The forearm of a surgical robot rolls about its own length, and this housing carries that joint at the end of the elbow link. Depths are from the seam with the forearm. A bearing housing with a 48 mm sleeve reaches 20.2 mm in; a reducer ring, 40 mm across and 5 mm thick, seats at 22.7 mm, with a 2 mm cap behind it in the same bore, and six M2.5 screws on 35 mm run through both into the bearing housing. A 3 mm encoder probe enters from behind, 21.7 mm straight below the axis, and an M2 screw 28 mm below the axis holds it. The belt runs at 38.8 mm, 4 mm wide, to a motor 37.7 mm below the axis on two M2.5 standoffs 14 mm to each side. At 38 mm two shells join, round on top with 28 mm radius, 64 mm wide at their parting 18 mm below the axis, and ending 52 mm below the axis. Torque peaks at 6 N m, tilt at 4 N m. Yearly quantity: five.

The six long screws suggest the layout: they can clamp a web between reducer ring and bearing housing. I leave one 2.5 mm thick, with the 48 mm seat in front of it and the 40 mm seat behind. The web needs only clearance holes, and both seats are bored on one axis.

It is milled from 6061-T6. The first 20 mm are a plain barrel of 56 mm, with 4 mm of wall round the sleeve. Behind that the section takes the shells' outline, which gives a face for the motor's standoffs.

The belt's edge lies at 36.8 mm, inside the rear face, so a pocket 21 mm wide leads it down to the motor pulley. A 4.2 mm hole through the web lets the probe in. Six outside lugs take the shells' screws, and two 3 mm dowels place the upper shell.

The part in CadQuery (millimetres):

```python
"""Elbow head. The origin is on the elbow's axis; x runs along the roll axis to the seam with the forearm at x = 118, from which depths count back, and z points up."""

import math
import cadquery as cq

ELBOW_LENGTH = 118  # the elbow's axis to the seam with the forearm
LEAD_IN = 0.3
PRESS = 0.02  # interference of pins and plugs
POCKET_R = 7  # corners of deep pockets
SEAM_DOWEL = (3, 10)
DOWEL_ROOM = 1  # in a blind hole, beyond the dowel's end
CLEAR = {2: 2.4, 2.5: 2.9, 3: 3.4, 4: 4.5, 5: 5.5, 6: 6.6, 8: 9}  # ISO 273 medium
COVER_SCREW = 2.5
LUG_R, LUG_BLEND, WEDGE_ANGLE = 3, 2, 30
LUG_PROUD = 2.4
CUP_ROOM = 29.5
SPLINE_D, SPLINE_W, SPLINE_PCD, SPLINE_SCREW, SPLINE_Z = 40, 5, 35, 2.5, 22.7
CAP_T = 2
CAP_TOP = SPLINE_Z + SPLINE_W + CAP_T
PULLEY_TEETH = (32, 16)
PLATE_SCREW, PLATE_SPAN = 2.5, 28
SLEEVE_D, SLEEVE_TOP = 48, 20.2  # the small joints' bearing housing
PROBE_D, PROBE_R, PROBE_SCREW_R = 3, 21.7, 28  # the small joints' encoder reader
BELT_PITCH = 2
BELT_TEETH = 62
ELBOW_R, ELBOW_HALF, ELBOW_CREASE, ELBOW_FOOT, ELBOW_FOOT_HALF, ELBOW_CORNER = 28, 32, -18, -52, 27, 10
ELBOW_SEAM = 80
ELBOW_FRONT = 98
ELBOW_LUG_Z = (-8, -30)
ELBOW_LUG_ANGLE = 45
ELBOW_INSIDE = 24
ELBOW_DOWEL = (27.6, -14.5)


def polar(radius, angle, centre=(0, 0)):
    return centre[0] + radius * math.cos(math.radians(angle)), centre[1] + radius * math.sin(math.radians(angle))


def bolt_circle(diameter, count, start=0):
    return [polar(diameter / 2, start + 360 * k / count) for k in range(count)]


def seam_plane():
    return cq.Workplane("YZ", origin=(ELBOW_SEAM, 0, 0))


def forearm_joint(depth):
    plane = cq.Plane(origin=(ELBOW_LENGTH - depth, 0, 0), xDir=(0, 0, -1), normal=(-1, 0, 0))
    return cq.Workplane(plane)


def holes(workplane, diameter, points, depth):
    return workplane.pushPoints(points).circle(diameter / 2).extrude(depth)


def keel(radius, half, crease, foot, foot_half, corner):
    """A barrel on top, slanting out to a crease and down to a flat foot."""
    touch = polar(radius, keel_slant(radius, half, crease))
    wire = (
        seam_plane()
        .moveTo(*touch)
        .threePointArc((0, radius), (-touch[0], touch[1]))
        .lineTo(-half, crease)
        .lineTo(-foot_half, foot)
        .lineTo(foot_half, foot)
        .lineTo(half, crease)
        .close()
        .val()
    )
    return wire.fillet2D(corner, [v for v in wire.Vertices() if v.Z < foot + 1])


def keel_slant(radius, half, crease):
    return math.degrees(math.atan2(crease, half) + math.acos(radius / math.hypot(half, crease)))


def wall_lug(corner, angle, height):
    """Centres and outward angles of a pair of proud lugs on the flat walls that run through corner."""
    across = corner[0] - (height - corner[1]) * math.tan(math.radians(angle)) + LUG_PROUD / math.cos(math.radians(angle))
    return [((across, height), angle), ((-across, height), 180 - angle)]


def barrel_lug(radius, angle):
    return [(polar(radius + LUG_PROUD, a), a) for a in (angle, 180 - angle)]


def wedge_lugs(wall, lugs, length, height):
    """Lugs that stand full for length from the seam, then run out into the wall."""
    run = height / math.tan(math.radians(WEDGE_ANGLE))
    tip = length + run
    centres = [centre for centre, _ in lugs]

    lugged = cq.Workplane("YZ").add(wall).toPending().extrude(tip)
    for centre, angle in lugs:
        neck = seam_plane().center(*polar(-LUG_R, angle, centre)).slot2D(4 * LUG_R, 2 * LUG_R, angle).extrude(tip)
        lugged = lugged.union(neck)

    # the roots, where the necks meet the wall
    def is_root(edge):
        middle = edge.Center()
        return 3.5 < min(math.dist((middle.y, middle.z), c) for c in centres) < 1.5 * LUG_R

    lugged = lugged.edges("|X").filter(is_root).fillet(LUG_BLEND)

    wide = wall.offset2D(height, "intersection")[0]
    slope = cq.Solid.makeLoft([wide.moved(cq.Location((length, 0, 0))), wall.moved(cq.Location((tip, 0, 0)))], True)
    envelope = cq.Workplane("YZ").add(wide).toPending().extrude(length).union(cq.Workplane(obj=slope))
    return lugged.intersect(envelope)


def belt_centres(pulleys, teeth):
    """The distance between the pulleys at which a belt of so many teeth lies taut."""
    r1, r2 = (n * BELT_PITCH / (2 * math.pi) for n in pulleys)
    distance = teeth * BELT_PITCH / 3
    for _ in range(30):
        a = math.asin((r1 - r2) / distance)
        distance = (teeth * BELT_PITCH - r1 * (math.pi + 2 * a) - r2 * (math.pi - 2 * a)) / (2 * math.cos(a))
    return distance


ELBOW_SECTION = keel(ELBOW_R, ELBOW_HALF, ELBOW_CREASE, ELBOW_FOOT, ELBOW_FOOT_HALF, ELBOW_CORNER)
ELBOW_UPPER_LUGS = wall_lug((ELBOW_HALF, ELBOW_CREASE), keel_slant(ELBOW_R, ELBOW_HALF, ELBOW_CREASE), ELBOW_LUG_Z[0]) + barrel_lug(ELBOW_R, ELBOW_LUG_ANGLE)
ELBOW_LOWER_LUGS = wall_lug((ELBOW_HALF, ELBOW_CREASE), -math.degrees(math.atan2(ELBOW_HALF - ELBOW_FOOT_HALF, ELBOW_CREASE - ELBOW_FOOT)), ELBOW_LUG_Z[1])

top, lugs = ELBOW_LENGTH - ELBOW_SEAM, ELBOW_UPPER_LUGS + ELBOW_LOWER_LUGS

head = cq.Workplane("YZ").add(ELBOW_SECTION).toPending().extrude(ELBOW_FRONT - ELBOW_SEAM)
head = head.union(cq.Workplane("YZ", origin=(ELBOW_FRONT, 0, 0)).circle(ELBOW_R).extrude(ELBOW_LENGTH - ELBOW_FRONT))
head = head.union(wedge_lugs(ELBOW_SECTION, lugs, 7.5, LUG_PROUD + LUG_R + 0.2))

head = head.cut(forearm_joint(CAP_TOP).circle(ELBOW_INSIDE + 1).extrude(top - CAP_TOP))
belt = forearm_joint(CAP_TOP).center(28.5, 0).rect(37, 21).extrude(top - CAP_TOP).edges("|X").fillet(POCKET_R)
head = head.cut(belt)

# the seats of the bearing housing and the circular spline, on each side of a web, and the way for the encoder probe
seats = [
    (0, 0),
    (SLEEVE_D + 2 * LEAD_IN, 0),
    (SLEEVE_D, LEAD_IN),
    (SLEEVE_D, SLEEVE_TOP),
    (CUP_ROOM, SLEEVE_TOP),
    (CUP_ROOM, SPLINE_Z),
    (SPLINE_D, SPLINE_Z),
    (SPLINE_D, CAP_TOP - LEAD_IN),
    (SPLINE_D + 2 * LEAD_IN, CAP_TOP),
    (0, CAP_TOP),
]
head = head.cut(
    cq.Workplane("XY")
    .polyline([(ELBOW_LENGTH - depth, d / 2) for d, depth in seats])
    .close()
    .revolve(360, (0, 0, 0), (1, 0, 0))
)
head = head.cut(holes(forearm_joint(SLEEVE_TOP), CLEAR[SPLINE_SCREW], bolt_circle(SPLINE_PCD, 6, 30), SPLINE_Z - SLEEVE_TOP))
head = head.cut(holes(forearm_joint(SLEEVE_TOP), PROBE_D + 1.2, [(PROBE_R, 0)], CAP_TOP - SLEEVE_TOP))
head = head.cut(holes(forearm_joint(CAP_TOP - 5.5), 2, [(PROBE_SCREW_R, 0)], 5.5))

plate_u = belt_centres(PULLEY_TEETH, BELT_TEETH)
head = head.cut(holes(forearm_joint(top - 8), PLATE_SCREW, [(plate_u, PLATE_SPAN / 2), (plate_u, -PLATE_SPAN / 2)], 8))
head = head.cut(holes(seam_plane(), COVER_SCREW, [centre for centre, _ in lugs], 7))

# blind reamed holes in which the dowels stick
dowels = [(side * ELBOW_DOWEL[0], ELBOW_DOWEL[1]) for side in (1, -1)]
head = head.cut(holes(seam_plane(), SEAM_DOWEL[0] - PRESS, dowels, SEAM_DOWEL[1] / 2 + DOWEL_ROOM))

result = head
```
